A hollow shaft brings the drive for a robot's bending wrist axis to a bevel gear, while another shaft, 15 mm thick, turns inside it at its own speed. Distances are behind the wrist's centre.

Outside, from the front:
- bevel gear, bore 35, from 33 to 58, with a 5 × 14 key at 51
- ball bearings 35 × 62 × 14 at 58–72 and 217–231
- lip seal for a 35 mm shaft at 234–241
- sliding sleeve, bore 35, from 395 back, with a 5 × 14 key at 407. The driving tube ends at 419.5.

Inside:
- ball bearing 15 × 28 × 7 at 35–42
- ball bearing 15 × 24 × 5 at 404–409
- lip seal 15 × 24 × 7 at 411–418

The housing between the outer bearings has a 56 mm bore. Torque peaks at 25 Nm, speed at 5,930 rpm. The front runs in oil. 1,500 a year.

Nearly every diameter here belongs to a bearing or a seal; what remains is to locate them and keep enough wall under the keys.

The shaft is turned from thick C45 tube, 384 mm long. Between the two outer bearings it swells to 41 mm, so each bearing has a 3 mm shoulder and the pair fixes the shaft both ways. Bearing seats are 35.01 mm. Behind them the shaft drops to 34.97 mm, so the rear bearing and the sleeve slide on.

The bore is 18 mm, 1.5 mm clear of the inner shaft all round. It opens to 28 mm at the front and 24 mm at the rear for the inner bearings and the seal. The front opening stops short of the key seat, which keeps 5.5 mm of wall. At the rear key 2.5 mm remains, enough for 25 Nm, which twists the plain tube there to only 4 MPa.

The outer seal rubs at π × 0.035 × 5,930 / 60 = 10.9 m/s, so its track is induction-hardened and ground.

CAD program (FreeCAD, mm):

```python
"""A5 stub. Z points forward along the shaft, and the wrist's centre is at z = 1200: a place that lies d behind it is at z = 1200 - d."""

import math
import FreeCAD as App
import Part
from FreeCAD import Vector

Z = Vector(0, 0, 1)


class Round:
    """A stepped round body: (diameter, where it ends) from start onward, outside and inside; its edges are chamfered."""

    def __init__(self, start, outside, inside, edge=0.5):
        self.start = start
        self.outside = outside
        self.inside = inside
        self.edge = edge


SNUG = 0.01
TIGHT = 0.02
SLIP = 0.03
KEY, KEY_LONG = 5, 14
KEY_SEAT = 3
END_PLAY = 0.5
A5_TUBE_END = 780.5
A5_STUB = Round(A5_TUBE_END + END_PLAY, [(35 - SLIP, 947), (35 + SNUG, 983), (41, 1128), (35 + SNUG, 1165)],
                [(24 + SNUG, 796), (18, 1157), (25, 1158), (28 + TIGHT, 1165)])
KEYS_AT = [793, 1149]


def turned(profile):
    """Revolves corners (radius, place along the axis)."""
    points = [Vector(r, 0, z) for r, z in profile]
    face = Part.Face(Part.makePolygon(points + points[:1]))
    return face.revolve(Vector(0, 0, 0), Z, 360)


def contour(steps, start, edge, inside=False):
    """(radius, z) along one side of a Round, with its outer corners chamfered, but for those of grooves."""
    points, sign = [], -1 if inside else 1
    for k, (d, end) in enumerate(steps):
        for z, way, other in ((steps[k - 1][1] if k else start, 1, k - 1), (end, -1, k + 1)):
            proud = sign * (d - steps[other][0]) / 2 if 0 <= other < len(steps) else math.inf
            groove = 0 <= other - way < len(steps) and sign * (steps[other - way][0] - d) >= -edge
            if proud > 1.1 * edge > 0 and not groove:
                points += [(d / 2 - sign * edge, z), (d / 2, z + way * edge)][::way]
            else:
                points.append((d / 2, z))
    return points


def stepped(shape):
    inner = contour(shape.inside, shape.start, shape.edge, True)
    return turned(contour(shape.outside, shape.start, shape.edge) + inner[::-1])


def key_shape(d, z, wide=KEY, long=KEY_LONG):
    """A round-ended key, or its seat, on the +X side of a shaft."""
    x = round(d) / 2 - KEY_SEAT
    r = wide / 2
    low, high = z - long / 2 + r, z + long / 2 - r
    slot = Part.Wire([
        Part.LineSegment(Vector(x, r, low), Vector(x, r, high)).toShape(),
        Part.Arc(Vector(x, r, high), Vector(x, 0, high + r), Vector(x, -r, high)).toShape(),
        Part.LineSegment(Vector(x, -r, high), Vector(x, -r, low)).toShape(),
        Part.Arc(Vector(x, -r, low), Vector(x, 0, low - r), Vector(x, r, low)).toShape(),
    ])
    return Part.Face(slot).extrude(Vector(wide, 0, 0))


def diameter_at(shape, z):
    return next(d for d, end in shape.outside if z <= end)


shape = A5_STUB
keys = KEYS_AT

piece = stepped(shape)
for z in keys:
    piece = piece.cut(key_shape(diameter_at(shape, z), z))

result = piece
Part.show(result)
```
